This part joins the closed end of a felling head's hydraulic cylinder to its fixed pin; there are three cylinders per head, so 450 a year. A bush of 60 mm outside diameter and 60 mm length sits in it, between clevis faces 62 mm apart, and the cylinder's round steel end cap, 118 mm in diameter, lies square to the cylinder with its face 80 mm from the pin's axis. The cylinder pushes with up to 159 kN and pulls with 110 kN, and the bush has to be greased from the side, square to both the pin and the cylinder.

The eye must be as wide as its bush, so it is flame-cut from 60 mm S355 plate. That welds soundly to the cap, but plate so thick chills the weld and can crack it, so both pieces are preheated to about 100 °C and welded with low-hydrogen wire. Apart from the grease hole, only the bore needs machining.

A 62 mm radius round the 60 mm bore leaves 32 mm of metal on each side. In pull that is 110,000 / (2 × 32 × 60) = 29 MPa.

The sides run down to a foot 84 mm wide and 60 mm thick. Its diagonal is 103 mm, so even the corners stay 7 mm inside the cap's edge and leave a ledge for the weld. In push the foot carries 159,000 / (84 × 60) = 32 MPa.

An M8 nipple hole enters from one side, level with the pin's axis, and goes on as a 5 mm passage to the bore, at mid-width, where the bush has its own hole.

The part in CadQuery (millimetres):

```python
"""Base eye."""

import math
import cadquery as cq

nipple_d = 8
eye_width = 60
eye_bush_d = 60
eye_r = 62
eye_foot = 80
grease_d = 5
nipple_depth = 14


def bore_at(start, d, depth):
    """A blind hole that ends in the drill's point."""
    return (
        cq.Workplane("XY", origin=start)
        .polyline([(0, 0), (depth, 0), (depth + 0.3 * d, 0), (depth, d / 2), (0, d / 2)][0:1]
                  + [(depth + 0.3 * d, 0), (depth, d / 2), (0, d / 2)])
        .close()
        .revolve(360, (0, 0, 0), (1, 0, 0))
    )


def grease_way(mouth, wall):
    """A nipple's thread, and the hole that goes on from it to a bush."""
    return bore_at(mouth, nipple_d, nipple_depth).union(bore_at(mouth, grease_d, wall + 5))


foot_half = 42

# where the straight flanks touch the eye
flank = math.atan2(eye_foot, foot_half) + math.asin(eye_r / math.hypot(foot_half, eye_foot))
touch_x, touch_y = eye_r * math.sin(flank), -eye_r * math.cos(flank)

result = (
    cq.Workplane("XY")
    .moveTo(-foot_half, eye_foot)
    .lineTo(-touch_x, touch_y)
    .threePointArc((0, -eye_r), (touch_x, touch_y))
    .lineTo(foot_half, eye_foot)
    .close()
    .extrude(eye_width)
    .cut(cq.Workplane("XY").circle(eye_bush_d / 2).extrude(eye_width))
    .cut(grease_way((-eye_r, 0, eye_width / 2), eye_r - eye_bush_d / 2))
)
```
